A depth camera stands on the nose of a robot car's deck. The deck has only a lengthwise slot there, 7 mm wide, from x -10 to 15, so the camera's foot could slide along it. This part goes between foot and deck and fixes its place. Datum: the camera's screw, x to the rear.
- Foot: flat underneath, up to 53 mm wide over the part, held by one M6 x 12 screw from below. The screw passes a 1.6 mm washer, the 2.28 mm deck and this part, and needs at least 5 mm in the foot's thread, which is 7.5 deep.
- Deck: two 3.4 mm holes at x 7, 32.5 mm each side.
- Camera 0.3 kg; tilting it by hand puts 0.3 N m on the foot.
- 1,500 a year, indoors.

A flat plate with three holes is enough. The middle one is 6.6 mm and round, so the M6 can no longer wander along the deck's slot. Two 3.4 mm holes at the given places take M3 screws through the deck, far enough out that their heads clear a 53 mm foot.

The M6 limits the thickness. Of its 12 mm, washer and deck use 3.9, and 5 must reach the foot, which leaves 3.1. I take 2.28 mm 5052-H32, so 5.8 mm of thread engages and the screw doesn't bottom.

The plate is 74 mm across, which leaves 4.5 mm of metal beyond each M3 hole's centre, and 30 mm long, so it covers the slot on both sides of the screw. The corners are rounded to 3 mm. It is laser-cut, deburred and anodised clear, and needs no tool.

The part in CadQuery (millimetres):

```python
"""Camera plate."""

import cadquery as cq

SIDES = (-1, 1)  # left, right
CLEAR = {2.5: 2.8, 3: 3.4, 4: 4.5, 6: 6.6}  # clearance holes
SHEET = 2.28  # decks and carrier plates
CAMERA_PLATE_X, CAMERA_PLATE, CAMERA_PLATE_SCREW = -113, (30, 74), (-106, 32.5)

screw_x, screw_y = CAMERA_PLATE_SCREW

result = (
    cq.Workplane("XY")
    .rect(*CAMERA_PLATE)
    .extrude(SHEET)
    .edges("|Z")
    .fillet(3)
    .faces(">Z")
    .workplane()
    .pushPoints([(screw_x - CAMERA_PLATE_X, s * screw_y) for s in SIDES])
    .hole(CLEAR[3])
    .pushPoints([(0, 0)])
    .hole(CLEAR[6])
)
```
